The fixed stage of a forklift mast is two upright beams, 4,320 long. You are designing what ties them together in front.

Measure from the stage's foot, its centreline and the beams' common front plane. Each beam's web is 12 thick, its inner face 47 from the centreline. The tracks reach out to 85, flush in front.

The next stage slides close by: its front plate passes 22 ahead of the plane. When it is down, its cross block stops 4,073 over the foot, and the large rollers on the beams start at 4,188. A lift cylinder inside comes within 8 of the plane.

With the load fully out, the stage carries 36 kN·m of forward bending, shared with a rear plate whose middle lies 173 behind the plane. We build 300 masts a year.

A plain flat bar does this job: S355, 19 x 142 x 4,060 mm, welded on and painted. Flat bar is not rolled 142 wide, so it is cut from 19 mm plate, both long edges at once to keep it straight. With the rear plate it closes the two beams into a box, which resists twist as well as bending.

The thickness uses the room ahead: 3 mm remain to the sliding plate. The width covers both webs and stops 14 mm short of the tracks' outer edges, so that the long welds have a ledge to sit on. The top ends 13 mm below the cross block and well under the rollers.

If bar and rear plate took all the bending, the bar would carry 36 kN·m / 0.1825 m = 197 kN. Across its weakest section, at the 24 mm hole 70 mm over the foot, that is 197,000 / (118 × 19) = 88 MPa. S355 of this thickness yields at about 345. No neighbour needs the hole, and the bar does its job without it.

CAD program (FreeCAD, mm):

```python
"""Front tie bar of the mast's fixed stage.

x counts from the middle of the bar's thickness, 9.5 ahead of the beams' front plane; y from the centreline, z up from the foot.
"""

import FreeCAD as App
import Part
from FreeCAD import Vector

FRONT = Vector(1, 0, 0)
STAGE1_FRONT = (19, 142, 4060)
FOOT_HOLE = (70, 24)

thickness, width, height = STAGE1_FRONT
hole_height, hole_diameter = FOOT_HOLE

bar = Part.makeBox(thickness, width, height, Vector(-thickness / 2, -width / 2, 0))
hole = Part.makeCylinder(hole_diameter / 2, thickness + 2, Vector(-thickness / 2 - 1, 0, hole_height), FRONT)

result = bar.cut(hole)
Part.show(result)
```
